Owners open a lid on top of a pool robot to lift out its basket, and this part keeps that lid shut, lets go at a finger's pull of about 20 N and then serves to raise it. It turns through 112 degrees on two 3 mm pins, 26 mm long, that begin 129 mm either side of the middle and pass 3.2 mm holes in the lid. From that axis, the lid's edge is 135.5 mm to each side and 79 mm ahead, and the shell's well 161 mm and 96.5 mm; two lips of the lid, 28 to 47 mm off the middle, have their tops 17.5 mm down and 78 to 92 mm ahead; the shell's catch edge, 24 mm wide with an upright face 0.7 mm high, has its underside 22.5 mm down and 82.5 mm ahead. Sun and chlorine act on all 60,000 a year.

The free space is a U round the lid, about 25 mm wide at the sides and 17 mm ahead, so the latch is a bail of that shape in ASA, hollow below, with a 2.5 mm top and 2 mm walls. The pins are pressed into its 2.91 mm holes and turn in the lid's larger ones.

Two feet reach down to the lid's lips, so closing the bail also holds the lid down. Between them hangs the catch, a tongue 14 mm wide, about 1.4 mm thick and 16 mm long. Its 1.7 mm barb hooks 1.2 mm under the shell's edge. As it climbs past the edge's face it also swings outward about the pins, so the tongue must bend by √(83.7² + 23.8² − 21.8²) − 82.5 = 1.7 mm. That strains it by 1.5 × 1.4 × 1.7 / 16² = 1.4%, too much for daily use, in which ASA should bear only 60% of the 1.9% that it stands once, or 1.1%. So the tongue as drawn must change: tapered evenly from 1.7 mm thick at its root to 0.85 mm at the barb, it is strained by 0.92 × 1.7 × 1.7 / 16² = 1.0%, and is about as stiff as before.

The barb's upper face slopes, so a pull cams it free. I estimate 18 N, to be tested, and the same samples must then stand a life's daily openings. Ahead of the catch the underside is hollowed 24 mm wide for the fingertip. Slides form the pin holes and the barb.

CAD program (build123d, mm):

```python
"""Lid latch. The bail that lies round the lid, holds its lips down and clicks under the shell. Raised, it lifts the lid.
x runs across from the middle, y ahead and z up; the pins' axis is at y = 74, z = 211.5."""

import math
from functools import cache
from itertools import accumulate
from build123d import *

WALL = 2.5
DRAFT = 1
SEAM = 0.4  # each piece stands back so far from a seam's middle
DECK_ROWS = [(0, 83, 228, 226.5, 221.5, 218, 212.5, 0), (40, 82, 227.7, 226.2, 221.3, 218, 212.5, 0), (80, 80, 226, 224.6, 220, 217, 212, 1.6),
             (120, 76, 221.8, 220.8, 216.5, 214.8, 211.3, 4), (160, 70, 213.2, 212.7, 210, 209.3, 208.5, 5), (200, 64, 198, 197.6, 197, 198.3, 201, 5.5),
             (240, 58, 177, 177, 178, 182, 189, 5.5)]
LATCH_SCOOP = 0.4
LID_RING = [(161, 0), (160, 35), (157.5, 67), (152, 97), (141, 124), (125, 144), (104, 157), (70, 166), (35, 169.5), (0, 170.5)]
LID_SEAM = [(135.5, 0), (135.5, 35), (135.5, 65), (134.5, 88), (128, 110), (116, 126), (98, 139), (70, 148), (35, 152), (0, 153)]
SEAM_Z = 204  # where the seams are narrowest
EAR_Y = 67
LATCH_HINGE_Y = 74
HINGE_Z = 211.5
HINGE_SEAT_D = 2.91
LEDGE_Z = 189  # underside of the ledge that carries the lid and takes the catch
CATCH_Y = 156
CATCH_ROOT_Z = 205
CATCH_BARB = 1.7
LATCH_FOOT_X = 37
SIDE = Plane.YZ


def lean(height, degrees=DRAFT):
    return abs(height) * math.tan(math.radians(degrees))


def turned(*profile):
    """A solid of revolution about z, from its (r, z) outline."""
    return Solid.revolve(Face(Wire.make_polygon([(r, 0, z) for r, z in profile])), 360, Axis.Z)


def rod(d, z0, z1, draft=0):
    """A round boss or hole, d across at z0, that narrows by its draft toward z1."""
    return turned((0, z0), (d / 2, z0), (d / 2 - math.copysign(lean(z1 - z0, abs(draft)), draft), z1), (0, z1))


def outline(points, z=0, r=0):
    wire = Wire.make_polygon([(u, v, z) for u, v in points])
    return Face(wire).fillet_2d(r, wire.vertices()).outer_wire() if r else wire


def prism(points, z0, z1, r=0):
    return Solid.extrude(Face(outline(points, z0, r)), (0, 0, z1 - z0))


def block(xs, ys, zs, r=0, draft=0):
    """A box with corners of radius r, sized at zs[0], that narrows by its draft toward zs[1]."""
    (x0, x1), (y0, y1) = sorted(xs), sorted(ys)
    corners = lambda g: [(x0 + g, y0 + g), (x1 - g, y0 + g), (x1 - g, y1 - g), (x0 + g, y1 - g)]
    if not draft:
        return prism(corners(0), *zs, r)
    g = math.copysign(lean(zs[1] - zs[0], abs(draft)), draft)
    return Solid.make_loft([outline(corners(0), zs[0], r), outline(corners(g), zs[1], r and r - g)], ruled=True)


def span(half, middle=0):
    return middle - half, middle + half


def mirrored(half):
    """The whole outline, from a half that begins and ends on its axis."""
    return [*half, *[(-p[0], *p[1:]) for p in half[-2:0:-1]]]


def quartered(quarter):
    """The whole outline, from the quarter between +x and +y; it begins at a corner."""
    half = [*[(p[0], -p[1], *p[2:]) for p in quarter[:0:-1]], *quarter]
    whole = mirrored(half)
    return whole[4:] + whole[:4]


def shrunk(points, by):
    """A closed outline moved inward."""
    turn = math.copysign(1, sum(a[0] * b[1] - a[1] * b[0] for a, b in zip(points, points[1:] + points[:1])))
    out = []
    for a, p, b in zip(points[-1:] + points, points, points[1:] + points[:1]):
        way = ((Vector(*p) - Vector(*a)).normalized() + (Vector(*b) - Vector(*p)).normalized()).normalized()
        out.append((p[0] - turn * by * way.Y, p[1] + turn * by * way.X))
    return out


def level(points, z):
    return [(u, v, z) for u, v in points]


def lofted(rings, ruled=False, pace=None):
    """A solid through closed smooth curves; the first and the last are flat."""
    pace = pace or rings[len(rings) // 2]
    run = [0, *accumulate(math.dist(a, b) for a, b in zip(pace, pace[1:] + pace[:1]))]
    return Solid.make_loft([Wire([Edge.make_spline([Vector(*p) for p in ring], periodic=True, parameters=run)]) for ring in rings], ruled)


@cache
def deck(drop=0, scoop=0):
    """All that lies under the top surface, with its crowned middle and its two crests."""
    wires = []
    for y, crest_x, middle, crest, z105, z135, z200, depth in [(-r[0], *r[1:]) for r in DECK_ROWS[:0:-1]] + DECK_ROWS:
        at = lambda x, z: Vector(x, y, z - drop)
        foot_x, foot = crest_x - 12, crest + (middle - crest) * 0.3 - depth * scoop
        edges = [Edge.make_line(at(-200, 90), at(200, 90)), Edge.make_line(at(200, 90), at(200, z200)),
                 Edge.make_spline([at(200, z200), at(135, z135), at(105, z105), at(crest_x, crest)], parameters=[0, 65, 95, 122]),
                 Edge.make_line(at(crest_x, crest), at(foot_x, foot)),
                 Edge.make_spline([at(foot_x, foot), at(0, middle - depth * scoop), at(-foot_x, foot)], parameters=[0, 1, 2]),
                 Edge.make_line(at(-foot_x, foot), at(-crest_x, crest)),
                 Edge.make_spline([at(-crest_x, crest), at(-105, z105), at(-135, z135), at(-200, z200)], parameters=[0, 27, 57, 122]),
                 Edge.make_line(at(-200, z200), at(-200, 90))]
        wires.append(Wire(edges))
    return Solid.make_loft(wires)


@cache
def seam_wall(inner, inset, draft):
    """The upright solid inside the lids' outer ring or inner seam; a positive draft narrows it upward."""
    line = quartered(LID_SEAM if inner else LID_RING)
    slope = math.tan(math.radians(draft))
    return lofted([level(shrunk(line, inset + (z - SEAM_Z) * slope), z) for z in (180, 234)], True, line)


with BuildPart() as latch:
    add(seam_wall(False, SEAM + 0.3, DRAFT) & block(span(200), (EAR_Y + 0.7, 200), (170, 240)) & deck(0, LATCH_SCOOP))
    add(seam_wall(True, -SEAM, -DRAFT), mode=Mode.SUBTRACT)
    add(deck(9, 0.2), mode=Mode.SUBTRACT)
    add(seam_wall(False, SEAM + 2.3, DRAFT) & deck(WALL, LATCH_SCOOP) - seam_wall(True, -SEAM - 2, -DRAFT), mode=Mode.SUBTRACT)
    add(block(span(12), (160, 180), (190, 215)) & deck(WALL + 0.3, LATCH_SCOOP), mode=Mode.SUBTRACT)  # room for a finger
    for end in (1, -1):  # its tails swing down past the shell
        add(block((end * 155.6, end * 170), (60, LATCH_HINGE_Y), (222, 200), draft=DRAFT), mode=Mode.SUBTRACT)
    for x in span(LATCH_FOOT_X):  # feet on the lid's lips
        add(block(span(1, x), (156.5, 164.5), (214, LEDGE_Z + 2 * WALL), draft=0.6) & deck(1.2, LATCH_SCOOP))
    hook = [(-1.6, CATCH_ROOT_Z + 5), (-1.25, LEDGE_Z - 4.5), (0, LEDGE_Z - 4.5),
            (CATCH_BARB, LEDGE_Z - 1.3), (CATCH_BARB, LEDGE_Z - 0.8), (0, LEDGE_Z + 0.2),
            (0, CATCH_ROOT_Z - 0.8), (CATCH_BARB + 0.1, CATCH_ROOT_Z - 0.7), (CATCH_BARB + 0.2, CATCH_ROOT_Z + 5)]
    add(SIDE * Pos(CATCH_Y, 0) * prism(hook, -7, 7))  # catch: its ramp should let go at a pull of about 18 N on the bail's front edge
    add(SIDE * Pos(LATCH_HINGE_Y, HINGE_Z) * rod(HINGE_SEAT_D, -170, 170), mode=Mode.SUBTRACT)

result = latch.part
```
